Three of these form the seat for a 1,500 kg cabin on a welded motion platform.

1. The pad is welded to the platform's 10 mm floor, above a rail 100 mm wide that runs the same way.
2. The cabin's foot has three M16 screws in line at 160 mm pitch, the middle one at the pad's centre, and a 12 mm dowel halfway to one of its neighbours.
3. Below those four places, floor and rail have 18 mm holes, so long screws may pass through. Nobody can reach a nut there.
4. The three seats must lie in one plane, although welding will warp the floor.
5. Tilted by 15° and rising at 0.5 g, the cabin can load one of them with 11 kN.

Make 60 a year.

The load is small for three M16 screws; flatness and thread length decide the design. The pad is S355 plate, 18 mm thick when finished, which gives each screw slightly more than its own diameter of thread. No nut is needed.

It is 100 mm wide, like the rail below, so the load goes straight down into the rail's walls. At 400 mm long it leaves 32 mm of metal beyond the outer screws. The corners are rounded by 10 mm, so that the weld can run round them without a stop.

The blank is laser-cut from thicker plate. Once the platform is welded, all three pads are milled to one plane in one setting, then tapped and reamed. Machined earlier, they would follow the floor as it warps.

The part in FreeCAD (millimetres):

```python
"""Cabin pad."""

import FreeCAD as App
import Part
from FreeCAD import Vector

PLATE_CORNER = 10
FRAME_W = 100
PAD_L, PAD_T, PAD_PITCH, PAD_DOWEL = 400, 18, 160, 12  # an M16 cabin face with a dowel hole stands on each cross rail
PAD_HOLES = [(0, k * PAD_PITCH) for k in (-1, 0, 1)]
PAD_DOWELS = [(0, PAD_PITCH / 2)]


def holes(shape, top, points, d, depth):
    return shape.cut([Part.makeCylinder(d / 2, depth, Vector(x, y, top - depth)) for x, y in points])


pad = Part.makeBox(FRAME_W, PAD_L, PAD_T, Vector(-FRAME_W / 2, -PAD_L / 2, 0))
corners = [e for e in pad.Edges if e.BoundBox.ZLength > PAD_T / 2]
pad = pad.makeFillet(PLATE_CORNER, corners)
pad = holes(pad, PAD_T, PAD_HOLES, 16, PAD_T)
pad = holes(pad, PAD_T, PAD_DOWELS, PAD_DOWEL, PAD_T)

result = pad
Part.show(result)
```
